Lower end of a 206 bar oil vessel, with the mouth that its oil port goes through. Heights are from the mouth's outer face.

- At 42 mm: welded to a barrel 87 mm outside, 71 inside.
- The port has a 30 mm shank and a 34.5 mm head that must pass the mouth from outside.
- A 3.1 mm O-ring on the shank seals in the mouth, in a 2.5 mm radial gap, between 5.8 and 11.5.
- A split steel ring, 42 mm across and 7 high with a 0.6 mm chamfer below, sits inside at 11.5. It carries the port's 19.8 kN outward and must not spread.
- A rubber cushion on the ring flares out at 60 degrees to the axis, from 42.3 mm across at 18.5.
- A 40 mm spacer bears on the outer face.
- No yield at 450 bar; outdoors.
- 4,000 a year.

This piece takes the port's whole load, so it is a thick forged dish in P355, the steel for a welded pressure vessel. It is turned all over, with weld edge, mouth and ring seat cut in one chucking.

The mouth is 35 mm: 30 for the shank plus the O-ring's gap, and the head still passes. A 20 degree lead-in, 1.5 mm deep, lets the O-ring slide in without being cut.

The ring sits in a flat-bottomed pocket 42.3 mm across. A conical seat would turn the 19.8 kN into a wedge that opens the mouth; a flat one only presses, at about 65 MPa. The pocket's wall keeps the split ring from spreading. Its corner has a 0.5 mm radius, which the ring's chamfer clears.

Above the pocket, the floor follows the cushion at 60 degrees and runs into the barrel with a 14 mm radius. The outer face is about 43 mm across, so the spacer's rim is fully supported.

The part in CadQuery (millimetres):

```python
"""Shell base."""

from math import radians, tan
import cadquery as cq

EDGE = 0.3
SHELL_D = 87
BASE_Z, BASE_ANGLE, BASE_R = 18.5, 50, 32
WALL = 8
MOUTH_D = 35
LEAD_IN, LEAD_ANGLE = 1.5, 20  # for the O-ring
LEAD_STEP = LEAD_IN * tan(radians(LEAD_ANGLE))
SEAT_R = 0.5
RING_SEAT, POCKET_D, FLOOR_ANGLE, FLOOR_R = 11.5, 42.3, 60, 14  # thick base, recessed for the folding ring
SEAM_Z = 42  # square butt at the foot of the barrel, where a tool reaches its root through the mouth
RING_H = 7


def profile(*corners):
    """A half section through (radius, z) corners; a third number rounds that corner."""
    points = [c[:2] for c in corners]
    half = cq.Sketch().polygon(points + points[:1])
    for r, z, radius in (c for c in corners if len(c) == 3):
        half = half.reset().vertices(cq.selectors.NearestToPointSelector((r, z, 0))).fillet(radius)
    return half.reset()


def base_outside():
    return [(SHELL_D / 2 - BASE_Z * tan(radians(BASE_ANGLE)), 0), (SHELL_D / 2, BASE_Z, BASE_R), (SHELL_D / 2, SEAM_Z)]


def base_inside():
    r, floor = SHELL_D / 2 - WALL, RING_SEAT + RING_H
    return [(r, SEAM_Z), (r, floor + (r - POCKET_D / 2) / tan(radians(FLOOR_ANGLE)), FLOOR_R), (POCKET_D / 2, floor),
            (POCKET_D / 2, RING_SEAT, SEAT_R), (MOUTH_D / 2, RING_SEAT, EDGE), (MOUTH_D / 2, LEAD_IN)]


result = (
    cq.Workplane("XZ")
    .placeSketch(profile(*base_outside(), *base_inside(), (MOUTH_D / 2 + LEAD_STEP, 0)))
    .revolve(360, (0, 0, 0), (0, 1, 0))
)
```
